- Floor and rear panel of the electrics box at the tail of a radio-controlled carrier. Mud and spray reach the outside.
- Datum: X forward, Y left from the centre plane, Z above ground, mm.
- It is welded between side walls at Y ±456 and to a bulkhead at X -372. The box's outside lies at X -470 and Z 215, its rim at Z 355.
- Rear panel, Z 305: three 22 mm control units to IEC 60947-5-1 at Y -110, -60 and -10. Someone may hit the stop button with 200 N.
- Receiver at Y 186, Z 258: a lead hole of 10 and M4 screws 40 to each side.
- Floor, centred on X -424: drivers at Y ±345, M4 at ±24 by ±90; contactor, M4 at Y -204 and -136; fuse, M5 at Y -110 and -20; circuit board at Y 110, M3 pillars at X ±35 by Y -95, 0 and 95.
- 300 a year.

Floor and panel are one S235 sheet with a single fold, so no seam runs along the lower rear corner. Laser cutting puts the mounting holes in the flat before folding, all but the circuit board's three rear M3 holes at X -459. Their centres lie only 3 mm from the start of the bend, which would pull them oval, so they are drilled and tapped from below after folding.

I take 4 mm plate because the devices are screwed straight into it. An M5 thread gets five turns, and no nuts have to be held from the muddy underside.

The same thickness suits the panel. A 200 N blow on the stop button acts 86 mm above the floor. If only 100 mm of the panel's width resists it, the stress is 200 x 86 / (100 x 4² / 6) = 64 MPa.

The three control holes are 22.3 mm, with a 3.2 mm notch at the top that keeps each unit from turning. The sheet is 912 mm wide and fills the space between the walls, to which its ends are welded.

The model, in CadQuery:

```python
"""Tail tray. Floor and rear panel of the box for the electrics"""

import math

import cadquery as cq

SIDES = (-1, 1)  # right, left
PLATE = 4
WALL_Y = 460
INNER_Y = WALL_Y - PLATE
WALL_REAR = -372
TAIL_X = -470
TAIL_LOW = 215
TAIL_TOP = 355
TAIL_LEDGE = (10, 5)
TAIL_OPENING = WALL_REAR - TAIL_LEDGE[0] - TAIL_X - PLATE
TAIL_MID = TAIL_X + PLATE + TAIL_OPENING / 2
CHARGE_FUSE_Y = -65
FUSE_HOLES = [(s * 45, 0) for s in SIDES]
DRIVER_Y = 345
DRIVER_HOLES = [(s * 24, e * 90) for s in SIDES for e in SIDES]
CONTACTOR_Y = -170
CONTACTOR_HOLES = [(0, s * 34) for s in SIDES]
BOARD_Y = 110
BOARD_HOLES = [(s * 35, y) for s in SIDES for y in (-95, 0, 95)]
PANEL_Z, STOP_Y, KEY_Y, METER_Y = 305, -110, -60, -10
PANEL_HOLE, PANEL_NOTCH = 22.3, (3.2, 24.1)  # IEC 60947-5-1
RECEIVER_AT, RECEIVER_HOLES = (186, 258), [(s * 40, 0) for s in SIDES]


def holes(plane, origin, points, d):
    return cq.Workplane(plane, origin=origin).pushPoints(points).circle(d / 2).extrude(PLATE)


def panel_hole(y):
    """A round hole with a notch at the top, and a flat as wide as the notch at the bottom."""
    r = PANEL_HOLE / 2
    w = PANEL_NOTCH[0] / 2
    h = math.sqrt(r**2 - w**2)
    top = PANEL_NOTCH[1] - r
    return (
        cq.Workplane("YZ", origin=(TAIL_X, y, PANEL_Z))
        .moveTo(-w, -r)
        .lineTo(w, -r)
        .lineTo(w, -h)
        .threePointArc((r, 0), (w, h))
        .lineTo(w, top)
        .lineTo(-w, top)
        .lineTo(-w, h)
        .threePointArc((-r, 0), (-w, -h))
        .close()
        .extrude(PLATE)
    )


# folded sheet, the inside radius is the gauge
tray = (
    cq.Workplane("XZ")
    .polyline([
        (TAIL_X, TAIL_TOP),
        (TAIL_X, TAIL_LOW),
        (WALL_REAR, TAIL_LOW),
        (WALL_REAR, TAIL_LOW + PLATE),
        (TAIL_X + PLATE, TAIL_LOW + PLATE),
        (TAIL_X + PLATE, TAIL_TOP),
    ])
    .close()
    .extrude(INNER_Y, both=True)
)
tray = tray.edges("|Y").edges(cq.selectors.NearestToPointSelector((TAIL_X, 0, TAIL_LOW))).fillet(2 * PLATE)
tray = (
    tray.edges("|Y")
    .edges(cq.selectors.NearestToPointSelector((TAIL_X + PLATE, 0, TAIL_LOW + PLATE)))
    .fillet(PLATE)
)

# rear panel
for y in (STOP_Y, KEY_Y, METER_Y):
    tray = tray.cut(panel_hole(y))
receiver = (TAIL_X, *RECEIVER_AT)
tray = tray.cut(holes("YZ", receiver, [(0, 0)], 10))
tray = tray.cut(holes("YZ", receiver, RECEIVER_HOLES, 4))

# floor
for s in SIDES:
    tray = tray.cut(holes("XY", (TAIL_MID, s * DRIVER_Y, TAIL_LOW), DRIVER_HOLES, 4))
tray = tray.cut(holes("XY", (TAIL_MID, CONTACTOR_Y, TAIL_LOW), CONTACTOR_HOLES, 4))
tray = tray.cut(holes("XY", (TAIL_MID, CHARGE_FUSE_Y, TAIL_LOW), [(0, along) for along, _ in FUSE_HOLES], 5))
tray = tray.cut(holes("XY", (TAIL_MID, BOARD_Y, TAIL_LOW), BOARD_HOLES, 3))

result = tray
```
